The top of a mobile robot has a low front deck and a higher rear deck. This piece closes the step between them, across the full 720 mm width.

- Height to fill: 34 mm, from the front deck's top to the rear deck's underside. Both are 4 mm aluminium.
- The rear deck's front corners have a radius of 45 mm, and the piece follows its edge.
- The body's side walls, of 2 mm aluminium, begin 50 mm behind the step's front face and continue it flush.
- A 10 mm cable comes from a plug 29 mm above the front deck and slants down through the step at the middle. Its plug, 36 x 16 mm, must go through too.
- The front deck runs on under the piece to where the side walls begin. A notch in its rear edge, 40 mm wide and 45 mm deep, lets the cable down.
- 100 a year, coated with the body.

Everything round it is aluminium, so 5052 sheet, which welds well and takes a bend, joins the decks and walls directly. I match the walls' 2 mm so that the seams can be dressed flush.

One strip, 34 mm high, makes the front and both corners. It is cut flat and then rolled to 45 mm outside at each corner, under the deck's own radius. Behind each bend 5 mm run straight, so that the seam to the side wall lies on flat sheet and not on the curve.

The cable's opening is 60 mm wide and 21 mm high, which passes the 36 x 16 plug with room for a finger to guide it. It is open at the bottom, so the sheet puts no edge under the cable as it slants down; only the deck's notch, 3 mm behind the sheet, has one there. The opening's upper corners are rounded by 4 mm. Two more openings of the same size stand 176 mm to either side.

The model, in CadQuery:

```python
"""Deck step, where it stands on the robot: x runs to the rear from the robot's middle, and z up from the floor."""

import cadquery as cq

WIDTH = 720
FRONT_DECK_Z = 440
REAR_DECK_Z = 478
BAND_T = 2
DECK_T = 4
UPPER_SEAM_X = -62
STEP_X, STEP_R = -112, 45
STEP_SLOT, STEP_SLOT_PITCH = (60, 21, 4), 176  # width, height, radius

depth = UPPER_SEAM_X - STEP_X
rise = REAR_DECK_Z - DECK_T - FRONT_DECK_Z

inside = (
    cq.Workplane("XY", origin=(STEP_X + BAND_T, 0, FRONT_DECK_Z))
    .box(depth - BAND_T, WIDTH - 2 * BAND_T, rise, centered=(False, True, False))
    .edges("|Z and <X")
    .fillet(STEP_R - BAND_T)
)

width, height, radius = STEP_SLOT
slots = (
    cq.Workplane("YZ", origin=(STEP_X, 0, FRONT_DECK_Z))
    .rarray(STEP_SLOT_PITCH, 1, 3, 1)
    .rect(width, 2 * height)
    .extrude(BAND_T)
    .edges("|X")
    .fillet(radius)
)

step = (
    cq.Workplane("XY", origin=(STEP_X, 0, FRONT_DECK_Z))
    .box(depth, WIDTH, rise, centered=(False, True, False))
    .edges("|Z and <X")
    .fillet(STEP_R)
    .cut(inside)
    .cut(slots)
)

result = step
```
